- Closes the open face of a small peristaltic pump, and keeps the hose in its track.
- It lies on the pump housing: a flat face 40 x 40 mm with 5 mm corners. Datum: the centre of that face.
- Holes through the housing at (-13, 13) and (13, -13) lead to M3 threads in the motor. The threads start 22.8 mm below the face and are 4 mm deep.
- The rollers turn 0.6 mm below the face, at up to 60 rpm. The 3.2 mm hose lies in channels 4.4 mm deep.
- The hose presses only lightly on the cover.
- It comes off at every hose change; the housing stays in place.
- Spray liquid may splash it.
- 5 a year.

The cover needs to be flat, since the rollers pass 0.6 mm beneath it, and it carries hardly any load. Cast sheet is flat as bought, so I laser-cut it from black acrylic; the cut edge needs no trimming. But the laser leaves stress in it, and spray liquid with a wetting agent can then craze it, from the screw holes too. So the cut cover is annealed before use: two hours at 80 °C, lying flat, then cooled slowly in the oven.

The outline follows the housing, 40 x 40 mm with 5 mm corners, so no edge catches the hose. Two 4 mm holes give the M3 screws half a millimetre of play all round. Acrylic cracks if a screw bears on the side of its hole.

The screws settle the thickness. Through 4 mm of cover and 22.8 mm of housing, a 30 mm screw reaches 3.2 mm into the motor's 4 mm thread. With 3 mm sheet it would strike the bottom before it clamped; with 5 mm it would hold by only 2.2 mm. Cast sheet sold as 4 mm may be 0.8 mm thinner, and the screw would then touch the bottom. So measure the sheet before cutting, and use only 3.7 to 4.3 mm: the screw then reaches 3.5 to 2.9 mm into the thread.

The model, in build123d:

```python
"""Pump cover."""

from build123d import *

PLATE_T = 2.5
STEPPER_P = 26  # pitch of the motor's four screw holes; the cover uses two
PUMP_SCREWS = [(-STEPPER_P / 2, STEPPER_P / 2), (STEPPER_P / 2, -STEPPER_P / 2)]
PUMP_S = 40
PUMP_CORNER = 5
COVER_T = 4
UP = (Align.CENTER, Align.CENTER, Align.MIN)
CUT = Mode.SUBTRACT


def pegs(d, spots, z0, z1, mode=Mode.ADD):
    with Locations(*[(x, y, z0) for x, y in spots]):
        Cylinder(d / 2, z1 - z0, align=UP, mode=mode)


def holes(d, spots, z0=0, z1=PLATE_T):
    pegs(d, spots, z0, z1, CUT)


def brick(size, at=(0, 0, 0), r=0, mode=Mode.ADD):
    """A block that stands on at, its upright edges rounded by r."""
    with BuildSketch(Plane.XY, mode=Mode.PRIVATE) as plan:
        RectangleRounded(size[0], size[1], r) if r else Rectangle(size[0], size[1])
    with Locations(at):
        add(Solid.extrude(plan.face(), (0, 0, size[2])), mode=mode)


with BuildPart() as cover:
    brick((PUMP_S, PUMP_S, COVER_T), r=PUMP_CORNER)
    holes(4, PUMP_SCREWS, 0, COVER_T)

result = cover.part
```
